One leg of a quadcopter's receiver antenna has to be held out behind the metal decks, where they do not screen it.

- Datum: axis of the right rear post at the lower deck's surface, x outward, y forward, z up. The post is a plain round of 4.5 mm.
- The leg runs parallel to x and needs a 3.8 mm hole. It starts about 7.5 mm inboard of the post.
- The upper deck ends 12.4 mm behind the post; the whole eye must lie behind that.
- A second bracket shares the post, its foot 4 mm above the deck.
- The holder is pushed on from above and stays without a screw.
- Branches and ground will catch it; it should give and return.
- One per craft, 5,000 a year.

It must bend in a crash and grip a plain post, so TPU is the choice, moulded in two halves with a side pin for the eye.

The sleeve is 4 mm high, up to the foot of the bracket above, which helps to keep it down. Its 4.2 mm bore is 0.3 mm under the post and holds by squeeze; 0.3 mm chamfers help it on.

From the sleeve an arm slants inward as it runs back, then straightens at a knee 11 mm behind the post and ends in the eye. The eye's centre is 16 mm back. It is 6 mm across, so its front edge lies 13 mm back, 0.6 mm clear of the upper deck.

The eye is 3.5 mm wide along the antenna, with its inner face 7.5 mm inboard. It stands 2 mm higher than the arm, and a 1.2 mm fillet eases that step, where bending would start a tear.

The model, in build123d:

```python
"""Antenna holder right. About the foot of its sleeve. The eye takes one leg of the receiver's T antenna."""

import math
from build123d import *

LEAD_IN = 0.3
SOFT_GRIP = 0.3  # interference of the TPU pieces
POST_X = 14.5
STANDOFF_D = 4.5
SLEEVE_D = 6.6
SLEEVE_BORE = STANDOFF_D - SOFT_GRIP
HOLDER_H, HOLDER_W = 4, 3.5
HOLDER_GAP = 14
HOLDER_ROOT_XS = (-3, 0.6)  # where its arm leaves the sleeve
HOLDER_KNEE, HOLDER_KNEE_R, HOLDER_REACH = 11, 3, 16
HOLDER_BLEND = 1.2
HOLDER_EYE_D, HOLDER_EYE_HOLE = 6, 3.8


def profile(corners):
    """A polygon with each corner rounded to its radius."""
    with BuildSketch() as sketch:
        Polygon(*[(x, y) for x, y, _ in corners], align=None)
        for x, y, radius in corners:
            if radius:
                fillet(sketch.vertices().sort_by_distance((x, y, 0))[0], radius)
    return sketch.sketch


def sleeve_mouths(piece):
    return piece.edges().filter_by(GeomType.CIRCLE).filter_by(lambda edge: math.isclose(edge.radius, SLEEVE_BORE / 2))


UP = (0, 0, 1)
HOLDER_INNER_X = HOLDER_GAP / 2 - POST_X

outer_x = HOLDER_INNER_X + HOLDER_W
arm = profile([
    (HOLDER_ROOT_XS[0], 0, 0), (HOLDER_INNER_X, -HOLDER_KNEE, HOLDER_KNEE_R), (HOLDER_INNER_X, -HOLDER_REACH, 0),
    (outer_x, -HOLDER_REACH, 0), (outer_x, -HOLDER_KNEE, HOLDER_KNEE_R), (HOLDER_ROOT_XS[1], 0, 0),
])
with BuildPart() as holder:
    with BuildSketch():
        Circle(SLEEVE_D / 2)
    extrude(amount=HOLDER_H)
    extrude(arm, HOLDER_H, dir=UP)
    with BuildSketch(Plane.YZ.offset(HOLDER_INNER_X)):
        with Locations((-HOLDER_REACH, HOLDER_EYE_D / 2)):
            Circle(HOLDER_EYE_D / 2)
    extrude(amount=HOLDER_W)
    fillet(holder.edges().filter_by(Axis.X).sort_by_distance((HOLDER_INNER_X, HOLDER_EYE_D / 2 - HOLDER_REACH, HOLDER_H))[0], HOLDER_BLEND)
    Hole(SLEEVE_BORE / 2)
    chamfer(sleeve_mouths(holder), LEAD_IN)
    with Locations(Pos(0, -HOLDER_REACH, HOLDER_EYE_D / 2) * Rot(0, 90, 0)):
        Hole(HOLDER_EYE_HOLE / 2)

result = holder.part
```
